On the inner side of a walking assist's left shoe stands a metal bracket that carries the leg's ankle pin. It needs a cover that also holds the connector of the shoe's sensors.

Datum: the floor under the shoe's middle line. X runs to the rear, Y to the inner side, Z up.
- Bracket: 4 mm thick, outer face at Y = 51. It is 40 mm wide at Z = 34 and 32 mm at Z = 88, and ends round, 11 mm about (0, 108).
- No hole may be made in it.
- At (0, 108) a washer, 15 x 1 mm, and a screw head, 9.5 mm across and 2.75 mm high, stand on its face.
- Connector socket: 7 mm barrel, 12 mm long, 9 mm flange; the plug comes from the rear.
- A 1.8 mm lead comes up round the bracket's rear edge.
- The other foot passes close by: at most 15 mm beyond the bracket's face.
- Knocks and scuffs. 30 a year.

With no holes allowed, the cover has to locate itself and be stuck on. It wraps the bracket's edges with 0.3 mm of room and ends level with the bracket's back. Inside, a rim about 2 mm wide at the sides and a land 13 mm high across the foot rest on the bracket's face and take the adhesive film.

The shape is a smooth boss, 47 mm wide and 79 mm high, that stands 12 mm off the bracket, so the other shoe slides past it. Such a hollow, rounded shell with a socket seat inside suits nylon powder printing, and it is painted black.

The wall over the bracket is 2 mm thick. The room inside clears the pin's screw, and a 16 mm recess goes over the washer.

The socket sits at Z = 80, where the boss is deep enough for it. Its flange bears on a 10 mm post with a 7.2 mm hole, facing rearward. At that face the post stands 3 mm out of the boss's curve, 10.5 mm off the bracket; its outer edge is rounded over 0.5 mm, so that the other shoe doesn't catch on it, and the flange keeps its whole seat. A slanting groove, 4 mm wide and 2.2 mm deep, lets the lead round the bracket's edge without pinching. At the foot it comes close to the boss's rear corner: in a boss only 46 mm wide and 5 mm off the bracket there, it would break out over the lowest 1 mm. So the boss is 47 mm wide down to its foot at Z = 42, and stands 9 mm off the bracket there; that leaves about 1.2 mm of wall at the groove's corner. From the foot it rises evenly, to 10 mm at Z = 55 and 12 mm at Z = 78, which keeps the wall over the room at 2 mm.

The part in CadQuery (millimetres):

```python
"""Bracket cover left. The black boss on the shoe's inner side, over the bracket and the foot sensors' lead."""

import math
import cadquery as cq

ANKLE_Z = 108  # ankle ball above the floor
BRACKET_Y = 47
BRACKET_T = 4
BRACKET_BEND = 20
PLATE_LEVEL = 10
BRACKET_W = 40
FOOT_SOCKET = (19.5, 56.5, 80)


def polar(r, angle, about=(0, 0)):
    return about[0] + r * math.cos(math.radians(angle)), about[1] + r * math.sin(math.radians(angle))


def slope(line):
    return math.degrees(math.atan2(line[1][1] - line[0][1], line[1][0] - line[0][0]))


BED = PLATE_LEVEL + BRACKET_T
BACK = 40  # the cuts from behind start at this y


def belt(plane, circles):
    """The outline that runs anticlockwise round circles (x, y, r); r 0 is a corner, as the first must be."""
    ways = [slope((a, b)) - math.degrees(math.asin((b[2] - a[2]) / math.dist(a[:2], b[:2]))) - 90 for a, b in zip(circles, circles[1:] + circles[:1])]
    outline = plane.moveTo(*circles[0][:2])
    for (x, y, r), come, go in zip(circles[1:], ways, ways[1:]):
        turn = (go - come) % 360
        start, middle, end = [polar(r, come + turn * f, (x, y)) for f in (0, 0.5, 1)]
        outline = outline.lineTo(*start)
        if r:
            outline = outline.threePointArc(middle, end)
    return outline.close()


def section(z, half, deep, n=2.6):
    """The outline across Z at z: half wide to each side, deep out from the bracket's back. n: 2 an ellipse, 3 full, 6 nearly square."""
    mid, edges = BRACKET_Y + 1.5, []
    for high in (deep - 1.5, -5.5):
        turns = [k * math.pi / 400 for k in range(401)]
        rise = [abs(math.sin(t)) ** (2 / n) if 0 < k < 400 else 0 for k, t in enumerate(turns)]
        fine = [cq.Vector(half * math.copysign(abs(math.cos(t)) ** (2 / n), math.cos(t)), mid + high * r, z) for t, r in zip(turns, rise)]
        run = [0]
        for a, b in zip(fine, fine[1:]):
            run.append(run[-1] + (b - a).Length)
        points = [fine[0]]
        for k in range(1, 12):
            s = run[-1] * k / 12
            i = sum(r <= s for r in run) - 1
            points.append(fine[i] + (fine[i + 1] - fine[i]) * ((s - run[i]) / (run[i + 1] - run[i])))
        points.append(fine[-1])
        ways = [cq.Vector(0, way * high, 0).normalized() * (run[-1] / 12) for way in (1, -1)]
        edges.append(cq.Edge.makeSpline(points, tangents=ways, parameters=[float(k) for k in range(13)], scale=False))
    return cq.Wire.assembleEdges(edges)


def even(rows, count=20):
    """Rows at even steps, on curves that pass through the given ones and never overshoot them: a loft through uneven sections bulges."""
    steps = [math.hypot(b[0] - a[0], max(abs(v - u) for u, v in zip(a[1:], b[1:]))) for a, b in zip(rows, rows[1:])]
    rates = [[(v - u) / h for u, v in zip(a, b)] for a, b, h in zip(rows, rows[1:], steps)]
    slopes = [rates[0], *([2 * p * q / (p + q) if p * q > 0 else 0 for p, q in zip(a, b)] for a, b in zip(rates, rates[1:])), rates[-1]]
    out = []
    for i in range(count):
        s, k = i * sum(steps) / (count - 1), 0
        while k < len(steps) - 1 and s > steps[k]:
            s, k = s - steps[k], k + 1
        t, h = s / steps[k], steps[k]
        out.append([(1 + 2 * t) * (1 - t) ** 2 * a + t * (1 - t) ** 2 * h * p + t * t * (3 - 2 * t) * b + t * t * (t - 1) * h * q for a, b, p, q in zip(rows[k], rows[k + 1], slopes[k], slopes[k + 1])])
    return out


def upright_side(more=0):
    foot, half = BED + BRACKET_BEND, BRACKET_W / 2
    return belt(
        cq.Workplane("XZ", origin=(0, BACK, 0)),
        [(-half - more, foot, 0), (half + more, foot, 0), (half - 14, 88, 10 + more), (0, ANKLE_Z, 11 + more), (14 - half, 88, 10 + more)],
    )


rows = [(42, 23.5, 13), (55, 23.5, 14), (78, 23.5, 16), (100, 20, 15), (113, 15, 12), (119, 9.5, 8), (121, 4, 5)]  # full at its foot, round the lead's groove


def boss(wall):
    inside = [(z, half - wall, deep - wall) for z, half, deep in rows if not wall or 50 < z < 115]
    return cq.Workplane(obj=cq.Solid.makeLoft([section(*r) for r in even(inside)]))


face, (seat, *axis) = BRACKET_Y + BRACKET_T, FOOT_SOCKET

cover = boss(0).cut(boss(2).intersect(upright_side(-2).extrude(-30)))
cover = cover.cut(cq.Workplane("XY").box(80, BRACKET_Y, 150, centered=(True, False, False)))

# for the shoe's socket; its rounded end is cut flat at the seat, with the plug's way in
socket = cq.Workplane("YZ", origin=(12, 0, 0)).center(*axis).circle(5).extrude(seat + 0.1 - 12).faces(">X").edges().fillet(0.6)
cover = cover.union(socket)

cover = cover.cut(upright_side(0.3).extrude(BACK - face))

# the lead's way round the bracket's edge
lead = ((10, 60), (BRACKET_W / 2, 40))
cover = cover.cut(
    cq.Workplane("XZ", origin=(0, BACK, 0))
    .center((lead[0][0] + lead[1][0]) / 2, (lead[0][1] + lead[1][1]) / 2)
    .slot2D(math.dist(*lead) + 4, 4, slope(lead))
    .extrude(BACK - face - 2.2)
)

# over the washer
cover = cover.cut(cq.Workplane("XZ", origin=(0, BACK, 0)).center(0, ANKLE_Z).circle(16 / 2).extrude(BACK - face - 1.3))

cover = cover.cut(cq.Workplane("YZ", origin=(seat, 0, 0)).center(*axis).circle(10 / 2).extrude(30 - seat))
cover = cover.cut(cq.Workplane("YZ").center(*axis).circle(7.2 / 2).extrude(seat))

result = cover
```
